Six rungs hold the two side profiles of a conveyor lane apart and upright; design the rung. Datums are the lane's middle and the top of the profiles' ledges, on which it stands.

- **Lane width:** 230 mm over the profiles. Their heads are 13 mm thick, and a 2 mm flange of the slider bed lies between each head and the rung.
- **Screws:** M5. One comes through each head and flange, 53 mm up. One comes up through each ledge, 87 mm from the middle. All reach 10 mm into the rung.
- **Bed:** its underside is 63 mm up, and it hangs on the upper screws.
- **Belt:** it runs round the rung, with the lower run 15 mm below the ledges' top.
- **Load:** 300 N of pots on a lane, over six rungs, is 50 N each.

The lane is taken apart only for major repairs. Dry, warm, dusty air. 480 a year.

The rung sets the lane's width, so its length matters most: 230 mm less two heads and two flanges leaves 200 mm. Both ends are milled from one zero, since a saw cut would pass its error on to the lane.

It is 60 x 12 mm flat bar in 6061-T6. The height puts 4.5 mm of metal above the upper threads and keeps the top 3 mm below the bed. The upper and lower screws are 53 mm apart in height, so each joint holds its profile upright as well as in place. The 12 mm thickness leaves 3.5 mm on either side of an M5 thread.

Four threads, each 12 mm deep, are tapped straight into the bar: one in each end and two in the underside. The screws engage over 10 mm, twice their diameter, which is ample for 50 N. No nuts are needed inside the belt's loop, where they would be hard to reach. The bar is tumbled and left uncoated.

The model, in build123d:

```python
"""Cross member."""

from build123d import *

LANE_W = 230
PROFILE_T = 13
LEDGE_V = 54
SIDE_SLOT_V = 107
BED_T = 2
BED_W = LANE_W - 2 * PROFILE_T
MEMBER_L, MEMBER_T, MEMBER_H, MEMBER_SCREW_U, MEMBER_THREAD_L = BED_W - 2 * BED_T, 12, 60, 28, 12
PITCH = {3: 0.5, 4: 0.7, 5: 0.8, 6: 1, 8: 1.25, 10: 1.5}
RUN_OUT = 3
UP = (Align.CENTER, Align.CENTER, Align.MIN)
X, Y, Z = Vector(1, 0, 0), Vector(0, 1, 0), Vector(0, 0, 1)


def facing(point, way, across=None):
    """A plane at the point, with its z along the way."""
    return Plane(origin=point, z_dir=way, x_dir=across or (Y if abs(Vector(way).X) > 0.5 else X))


def tapped_hole(d, depth):
    """A blind thread with its core hole, at the places in use."""
    Hole(d / 2, depth)
    Hole((d - PITCH[d]) / 2, depth + RUN_OUT * PITCH[d])


with BuildPart() as part:
    Box(MEMBER_L, MEMBER_T, MEMBER_H, align=UP)
    with Locations(*[facing((s * MEMBER_L / 2, 0, SIDE_SLOT_V - LEDGE_V), s * X) for s in (-1, 1)],
                   *[facing((s * (LANE_W / 2 - MEMBER_SCREW_U), 0, 0), -Z) for s in (-1, 1)]):
        tapped_hole(5, MEMBER_THREAD_L)

result = part.part
```
